Four spacers hold a receiver deck above the body plate of a quadcopter. One end of each stands on the body plate, the other carries the deck, and the faces of those two sheets must be 30 mm apart.

Both sheets are 1.5 mm thick and have a 3.2 mm hole on the spacer's axis. An M3 x 8 screw comes through each. The deck's edge is 3.5 mm from that axis, and the spacer should not stick out past it.

The deck carries only a receiver of 50 g, but the bare frame, about 0.5 kg, rests upside down on it while it is being built. Rotor vibration is constant, mass counts, and the aircraft lands on wet grass. Make 1,600 a year.

Each post carries little more than 1 N, so its threads and mass decide the design. A solid 5 x 30 mm bar weighs 1.6 g in aluminium and 4.6 g in steel. I take 6061-T6, turned from round bar and anodised.

A diameter of 5 mm leaves 1 mm of wall round an M3 thread and stays inside the deck's edge. The ends are faced square to 30 mm, as they set the deck's height.

A screw reaches 8 - 1.5 = 6.5 mm into the post. I tap 8 mm deep and drill 11 mm, so it never bottoms and the tap has room for chips. Two blind holes leave about 6.5 mm solid in the middle. Countersinks at the threads and 0.3 mm chamfers outside remove the burrs.

CAD program (build123d, mm):

```python
"""Deck post."""

import math
from build123d import *

DECK_GAP = 30
M3 = 3
M3_DRILL = 2.5
M3_CLEAR = 3.2
TAP_DEPTH, TAP_DRILL_DEPTH, DRILL_POINT = 8, 11, 118  # blind M3 holes
EDGE_BREAK = 0.3
POST_D = 5
FROM_BASE = (Align.CENTER, Align.CENTER, Align.MIN)


def tapped_hole():
    """The room of a blind M3 hole that goes down from the origin, with countersink and drill point."""
    point = M3_DRILL / 2 / math.tan(math.radians(DRILL_POINT / 2))
    with BuildPart() as hole:
        with BuildSketch(Plane.XZ):
            Polygon((0, 0), (0, -TAP_DRILL_DEPTH - point), (M3_DRILL / 2, -TAP_DRILL_DEPTH), (M3_DRILL / 2, -TAP_DEPTH),
                    (M3 / 2, -TAP_DEPTH), (M3 / 2, (M3 - M3_CLEAR) / 2), (M3_CLEAR / 2, 0), align=None)
        revolve(axis=Axis.Z)
    return hole.part


length = DECK_GAP

hole = tapped_hole()
with BuildPart() as spacer:
    Cylinder(POST_D / 2, length, align=FROM_BASE)
    chamfer(spacer.edges().filter_by(GeomType.CIRCLE), EDGE_BREAK)
    with Locations(Pos(0, 0, length), Rot(180, 0, 0)):
        add(hole, mode=Mode.SUBTRACT)

result = spacer.part
```
